This part holds a flooded electric motor in the middle of a propeller duct. Each boat has two, so 200 a year, always in fresh water.

Datum: the motor axis, z aft from this part's front.

- Stator: bore 11 mm, from z 17 to 31, bonded on. Its lead, 8 mm wide, leaves toward +y at the front.
- Shaft: 5 mm, in two flanged bushes of 7 mm outside diameter, one at z 0 and one at z 32.
- Magnet bell: turns round the stator from z 15 aft, 35 mm outside.
- Duct: four seats at 45° to the axes, 8.4 mm wide, from the duct's inner wall at about radius 40 out to 43, and from z 9, where they are open, to z 19, each with a radial 2.9 mm screw at z 14.
- Nose cone: 40 mm in diameter, on the front, two 2.9 mm screws at x ±14.

Thrust is up to 34 N forward, torque up to 0.6 N m. The water must flow past freely.

Hub, bearing tube and arms in one piece keep the motor centred without assembly errors. At 200 a year I print it solid in ASA, standing on its front face, and ream the 7 mm bush seat in one pass.

The hub is 40 mm in diameter to match the nose cone, and 14 mm long, which leaves 1 mm to the turning bell. A 13 mm shoulder ends at z 17 and sets the stator's place. Behind it the tube is 10.9 mm, a close bonding fit in the 11 mm bore.

Four oval arms, 5 mm thick across the flow, run to feet 8 mm wide with 0.2 mm play on each side. Thrust puts 8.5 N on each, held by its screw at radius 43, 23 mm out from the hub: 8.5 × 23 mm / 85 mm³ = 2.3 MPa at the hub, along the printed layers. Torque bends the arms the thin way, with 600 N mm / (4 × 43 mm) = 3.5 N on each: 3.5 × 23 mm / 32 mm³ = 2.5 MPa. Together that is under 5 MPa, and printed ASA bears about 30 along its layers. Forward thrust presses the tube's layers together.

A slot 8.4 mm wide through the hub takes the motor's lead.

CAD program (CadQuery, mm):

```python
"""Stator base."""

import cadquery as cq

SIDES = (1, -1)
PILOT = 2.3  # for 2.9 thread-forming screws
HUB_D = 40
HUB_L = 14
TUBE_END = 32
STATOR_Z = 17
FOOT_R = 43
FOOT_Z = 14
BUSH_SEAT = 7
NOSE_SCREWS = [(s * 14, 0) for s in SIDES]

base = cq.Workplane("XY").circle(HUB_D / 2).extrude(HUB_L)

foot = cq.Workplane("YZ", origin=(FOOT_R, 0, FOOT_Z)).rect(8, 10).extrude(-8)
arm = (
    cq.Workplane("YZ", origin=(18, 0, HUB_L / 2))
    .ellipse(2.5, HUB_L / 2 - 0.2)
    .workplane(offset=18)
    .center(0, FOOT_Z - HUB_L / 2)
    .ellipse(2.5, 4.8)
    .loft(combine=True)
    .union(foot)
    .faces(">X")
    .workplane(origin=(0, 0, FOOT_Z))
    .hole(PILOT, 8)
)
for angle in range(45, 360, 90):
    base = base.union(arm.rotate((0, 0, 0), (0, 0, 1), angle))

tube = (
    cq.Workplane("XZ")
    .polyline([
        (0, HUB_L), (6.5, HUB_L), (6.5, STATOR_Z), (5.45, STATOR_Z),
        (5.45, TUBE_END - 0.5), (5, TUBE_END), (0, TUBE_END),
    ])
    .close()
    .revolve(360, (0, 0, 0), (0, 1, 0))
)
base = base.union(tube)
base = base.faces("<Z").workplane(origin=(0, 0, 0)).hole(BUSH_SEAT, TUBE_END)  # H7 for the two bushes

# way of the potted lead
lead = cq.Workplane("XY").center(0, (8 + HUB_D) / 2).rect(8.4, HUB_D - 8).extrude(HUB_L)
base = base.cut(lead)
base = base.faces("<Z").workplane(origin=(0, 0, 0)).pushPoints(NOSE_SCREWS).hole(PILOT, 10)

result = base
```
